Design the carrier for the rover's electronics, above the two gearmotors in the tub. The datum is the tub floor, with x from the centre line and y forward from midway between the axles.

The motors lie lengthwise from y -10 forward, between x 44 and 104 on each side, and reach 61.5 above the floor. For a belt change each must slide 40 inboard with the carrier in place. The belts' pulleys begin at x ±168, the battery's strap ends at y -174 and the motors' gear heads begin at y 234.

It holds four boards of 100 x 70, with M3 holes 90 x 60 apart, 6 clear of the metal. It also holds a contactor (56 x 44, two M4 screws 40 apart) and a junction block (64 x 24, two M4, 48 apart), both screwed from below. The leads of each motor come up behind its tail. All this weighs about 1 kg with its leads.

Screws enter through the floor: M4 at (±98, -134) and (±136, 134). Twelve a year.

The load is small, so the motors decide the shape. A 2 mm sheet of 5052, cut by laser, forms a table 70 mm high. Its underside is 68 above the floor and clears the motors by 6.5.

Legs and feet are bent from the same sheet. The rear leg is one piece 220 wide, behind the motors' tails. In front, a leg between the motors would stop them from sliding inboard. So there are two, each 42 wide and centred at x ±136, which leaves 11 mm to each motor. The feet turn inward under the table and carry M4 clinch nuts, so the finished tray drops in and is screwed from below.

The top is 330 wide, 3 mm short of the pulleys on each side. Three boards stand in a row at y 85 with 10 mm between them, and the fourth behind the middle one. Sixteen clinch stand-offs hold them. Two 18 mm holes at (±74, -46) take grommets for the motor leads.

The model, in build123d:

```python
"""Board tray. The floor of the equipment bay, on three legs; its top face is z = 0."""

from build123d import *

BELLY_Z = 130
NOSE_Y = 426
COVER_T = 2
COVER_R = 3
PAN_T = 3
PAN_NOSE = NOSE_Y - COVER_T - 1
FLOOR_Z = BELLY_Z + PAN_T
GROMMET_D = 18
WHEELBASE = 544
MOTOR_FACE_X = 106
BRACKET_SCREW_X, BRACKET_SCREW_Y = 18, (-64, -36, 36, 64)
BATTERY_Y = -256
CRADLE_SCREWS = (220, 120)
SHELF_DEPTH = 44
SHELF_Y = PAN_T - PAN_NOSE + SHELF_DEPTH - 20
TRAY, TRAY_T, TRAY_Z, TRAY_SCREW = (330, 296), 2, 203, (12, 134)
REAR_LEG, FRONT_LEG, FRONT_LEG_X = 220, 42, 136  # the front legs stand outside the gearmotors, which can slide inboard
BOARD_HOLES = (90, 60)
BOARD_PLACES = {"left": (-110, 85), "right": (110, 85), "control": (0, 85), "power": (0, -10)}
TRAY_WAYS = [(-74, -46), (74, -46)]  # for the motors' leads
UNITS = {
    "Computer": ((200, 140, 66), (0, 312), 150),
    "Network switch": ((96, 56, 26), (56, 204), 60),
    "Lidar interface": ((76, 56, 26), (-62, 204), 50),
    "Arm controller": ((136, 100, 50), (100, -130), 80),
    "Arm contactor": ((56, 44, 62), (-100, -90), 40),
    "Arm fuse": ((64, 24, 28), (-100, -170), 48),
    "Bus hub": ((76, 40, 26), (-14, -165), 50),
    "Main contactor": ((56, 44, 62), (-110, -80), 40),
    "Junction block": ((64, 24, 28), (0, -110), 48),
    "Main fuse": ((64, 24, 28), (70, SHELF_Y), 48),
}
TRAY_UNITS = list(UNITS)[7:9]
CLEAR = {2: 2.4, 2.5: 2.9, 3: 3.4, 4: 4.5, 5: 5.5, 6: 6.6, 8: 9}
CLINCH = {3: (4.2, 6.3, 1.5), 4: (5.4, 7.9, 2), 5: (6.4, 8.7, 2)}
POST_D = 4.2
Z = Vector(0, 0, 1)
BELOW = (Align.CENTER, Align.CENTER, Align.MAX)
SIDES = (-1, 1)


def grid(dx, dy):
    return [(i * dx / 2, j * dy / 2) for i in SIDES for j in SIDES]


def level(points, z, frame=Location()):
    return [(frame * Pos(x, y, z)).position for x, y in points]


def facing(point, out):
    return Plane(origin=point, z_dir=out).location


def holes(points, out, d, depth):
    """Plain holes into the face that looks along out."""
    with Locations(*[facing(p, out) for p in points]):
        Cylinder(d / 2, depth, align=BELOW, mode=Mode.SUBTRACT)


def nut_seats(rows, t):
    """Holes for clinch nuts. A row gives their size, their seats on the sheet's far face, and the way that face looks."""
    for size, points, out in rows:
        holes(points, out, CLINCH[size][0], t)


def strip(points, t, r):
    """The section of a bent sheet: one face runs through the points, and the metal lies to their left."""
    outer = [Vector(*p) for p in points]
    lefts = [Z.cross(b - a).normalized() for a, b in zip(outer, outer[1:])]
    mitres = [lefts[0], *[(a + b) / (1 + a.dot(b)) for a, b in zip(lefts, lefts[1:])], lefts[-1]]
    inner = [p + m * t for p, m in zip(outer, mitres)]
    with BuildSketch() as section:
        Polygon(*[(p.X, p.Y) for p in outer + inner[::-1]], align=None)
        for k in range(1, len(outer) - 1):
            turns_left = lefts[k - 1].cross(lefts[k]).Z > 0
            fillet(section.vertices().sort_by_distance(outer[k])[0], r + t if turns_left else r)
            fillet(section.vertices().sort_by_distance(inner[k])[0], r if turns_left else r + t)
    return section.sketch


def bent(plane, points, t, r, width):
    extrude(plane * strip(points, t, r), width / 2, both=True)


def unit_screws(names):
    return [(UNITS[n][1][0] + side * UNITS[n][2] / 2, UNITS[n][1][1]) for n in names for side in SIDES]


PAN_SCREWS = {
    "bracket": [(side * (MOTOR_FACE_X + BRACKET_SCREW_X), WHEELBASE / 2 + y) for side in SIDES for y in BRACKET_SCREW_Y],
    "cradle": [(x, BATTERY_Y + y) for x, y in grid(*CRADLE_SCREWS)],
    "tray": [(side * x, end * TRAY_SCREW[1]) for end, x in ((-1, REAR_LEG / 2 - TRAY_SCREW[0]), (1, FRONT_LEG_X)) for side in SIDES],
}
BOARD_POSTS = [(x + dx, y + dy) for x, y in BOARD_PLACES.values() for dx, dy in grid(*BOARD_HOLES)]
TRAY_NUTS = [(4, level(PAN_SCREWS["tray"], FLOOR_Z + TRAY_T - TRAY_Z), Z)]

(w, d), drop, inset = TRAY, TRAY_Z - FLOOR_Z, COVER_R + TRAY_T
foot = TRAY_SCREW[1] - 9
with BuildPart() as tray:
    for x, end, leg in ((0, -1, REAR_LEG), (-FRONT_LEG_X, 1, FRONT_LEG), (FRONT_LEG_X, 1, FRONT_LEG)):
        bent(Plane.YZ.offset(x), [(end * foot, -drop), (end * d / 2, -drop), (end * d / 2, 0), (0, 0)][::end], TRAY_T, COVER_R, leg)
    with BuildSketch():
        RectangleRounded(w, d - 2 * inset - 4, 6)
    extrude(amount=-TRAY_T)
    nut_seats(TRAY_NUTS, TRAY_T)
    holes(level(BOARD_POSTS, 0), Z, POST_D, TRAY_T)
    holes(level(TRAY_WAYS, 0), Z, GROMMET_D, TRAY_T)
    holes(level(unit_screws(TRAY_UNITS), 0), Z, CLEAR[4], TRAY_T)

result = tray.part
```
